- Two of these on one pin make a corner of a toy robot's face, where the jaw meets the cheeks. The corner must hold 90° and be resettable by hand.
- Datum: the pin's axis, in the plane where the two pieces meet.
- Pin: 4.78 mm across. Two pieces side by side share 7.8 mm of its length. A collar of 6.0 x 0.8 mm sinks into one outer face, and the pin's beads spring open in the last 0.8 mm of the other.
- Each piece also holds the end of a cross-shaped axle, 4.75 mm across with 1.8 mm ribs, square to the pin. The axle comes in from outside, and a disc on the jaw's axle begins 12.0 mm from the datum.
- Lifting the toy by its jaw loads each corner with 19 N mm.
- 400,000 a year.

Friction on a 4.78 mm pin wouldn't hold 19 N mm reliably, so the two pieces lock by teeth. Each has half an eye, 3.9 mm thick, with a ring of 16 teeth on the meeting face. They step by 22.5°, so four steps make the 90°. At a radius of about 3.2 mm the load is 6 N, spread over the ring. To reset the corner, a child slides the pieces apart.

The outer face has a 6.2 x 0.8 mm counterbore, which takes either the pin's collar or its beads.

The shank is 6.6 mm across and ends 11.85 mm from the pin, just short of the disc. Its blind cross bore is 7.3 mm deep and grips the axle by 0.025 mm near the bottom, and two slits just beyond the grip let the wall spring a little. The flanged end carries a second ring of teeth.

ABS, injection moulded: drawn along the eye, with a slide for the bore and the end teeth.

The model, in CadQuery:

```python
"""Toggle. Half an eye along +x with teeth at x = 0; the shank runs along z."""

import math
import cadquery as cq

M = 8.0  # module: pitch of studs and holes
PLAY = 0.1  # each side of a piece stands back from the grid
DRAFT = 0.6
HOLE_D = 4.9
RECESS_D, RECESS_H = 6.2, 0.8  # its counterbore
AXLE_D, AXLE_RIB, AXLE_END = 4.75, 1.8, 0.6
CROSS_GRIP, CROSS_LAND = 0.025, 0.5  # a cross bore pinches the ribs' tips on one short land, and slides with 7 to 25 N; the kit's tools hold 0.01
CROSS_D, CROSS_RIB, LEAD_IN = AXLE_D - CROSS_GRIP, AXLE_RIB + 0.02, 0.3
THICK = 7.8
THIN = 3.9
FLANGE_D, FLANGE_H = 7.4, 1.1
WAIST_D = 6.6  # leaves a wall that fills over the ribs of the cross bore
SLIT_W, SLIT_L = 1.0, 4.8  # spring slits; this shank's are 1.2 shorter
FACE_TEETH, FACE_TOOTH_H = 16, 0.6
SHANK = 1.5 * M  # from the pin's axis to the grid line at the shank's end


def polar(r, degrees):
    return r * math.cos(math.radians(degrees)), r * math.sin(math.radians(degrees))


def turned(points):
    """The solid of revolution of an (r, z) profile."""
    return cq.Workplane("XZ").polyline(points).close().revolve(360, (0, 0, 0), (0, 1, 0))


def pin_hole(length):
    """Cutter for a hole with a counterbore at each end, centred on the origin."""
    r, big, end, step = HOLE_D / 2, RECESS_D / 2, length / 2 + PLAY, length / 2 - RECESS_H
    return turned([(0, -end), (big, -end), (big - 0.04, -step), (r, -step), (r, step), (big - 0.04, step), (big, end), (0, end)])


def cross_socket(depth, land=AXLE_END + 2 * CROSS_LAND, d=CROSS_D):
    """Cutter for a cross bore from its land at z = 0 to its mouth, which has a lead-in; in a blind bore the land reaches past the axle's round end."""
    r, flank, draft = d / 2, CROSS_RIB / 2, (depth - land) * math.tan(math.radians(DRAFT))
    side = [(flank, 0), (flank, land), (flank + draft, depth)]
    profile = side + [(-x, z) for x, z in side[::-1]]
    lead_in = [(0, depth - 3 * LEAD_IN), (1.0, depth - 3 * LEAD_IN), (1.3 + 2 * LEAD_IN, depth), (0, depth)]
    return (
        cq.Workplane("XZ").polyline(profile).close().extrude(M / 2, both=True)
        .union(cq.Workplane("YZ").polyline(profile).close().extrude(M / 2, both=True))
        .intersect(turned([(0, 0), (r, 0), (r, land), (r + draft, depth), (0, depth)]))
        .union(turned(lead_in))
    )


def face_teeth(inner, outer):
    """A ring of teeth about z = 0 that meshes with its own flipped copy."""
    step = 360 / FACE_TEETH
    sections = []
    for z, share in ((-FACE_TOOTH_H / 2, 0.32), (FACE_TOOTH_H / 2 - 0.05, 0.16)):
        corners = [polar(r, step * (0.25 + way * share)) for r, way in ((inner, -1), (outer, -1), (outer, 1), (inner, 1))]
        sections.append(cq.Wire.makePolygon([cq.Vector(x, y, z) for x, y in corners], close=True))
    tooth = cq.Solid.makeLoft(sections, True)
    return cq.Workplane("XY").polarArray(0, 0, 360, FACE_TEETH).eachpoint(lambda loc: tooth.moved(loc))


r, start, end = THICK / 2, M / 2, SHANK - PLAY - FACE_TOOTH_H

# half eye with its teeth
part = (
    cq.Workplane("YZ", origin=(FACE_TOOTH_H / 2, 0, 0))
    .circle(r)
    .extrude(THIN - FACE_TOOTH_H / 2, taper=DRAFT)
    .union(face_teeth(HOLE_D / 2 + 0.1, r - 0.05).rotate((0, 0, 0), (0, 1, 0), -90))
)

# shank
shank = cq.Workplane("XY", origin=(0, 0, start))
part = (
    part.union(shank.circle(WAIST_D / 2).extrude(end - start))
    .union(shank.box(WAIST_D, WAIST_D - 0.4, FLANGE_H, centered=(True, True, False)))
    .union(
        cq.Workplane("XY", origin=(FACE_TOOTH_H / 2, 0, 1))
        .box(WAIST_D / 2 - FACE_TOOTH_H / 2, WAIST_D - 0.4, start - 1, centered=(False, True, False))
    )
    .union(cq.Workplane("XY", origin=(0, 0, end - FLANGE_H)).circle(FLANGE_D / 2).extrude(FLANGE_H))
    .union(face_teeth(CROSS_D / 2 + 0.2, FLANGE_D / 2 - 0.05).translate((0, 0, end + FACE_TOOTH_H / 2)))
)

# cross bore, spring slits and pin hole
result = (
    part.cut(cross_socket(end - start).translate((0, 0, start)))
    .cut(cq.Workplane("XY", origin=(0, 0, M)).box(M, SLIT_W, SLIT_L - 1.2))
    .cut(pin_hole(THICK).rotate((0, 0, 0), (0, 1, 0), 90))
)
```
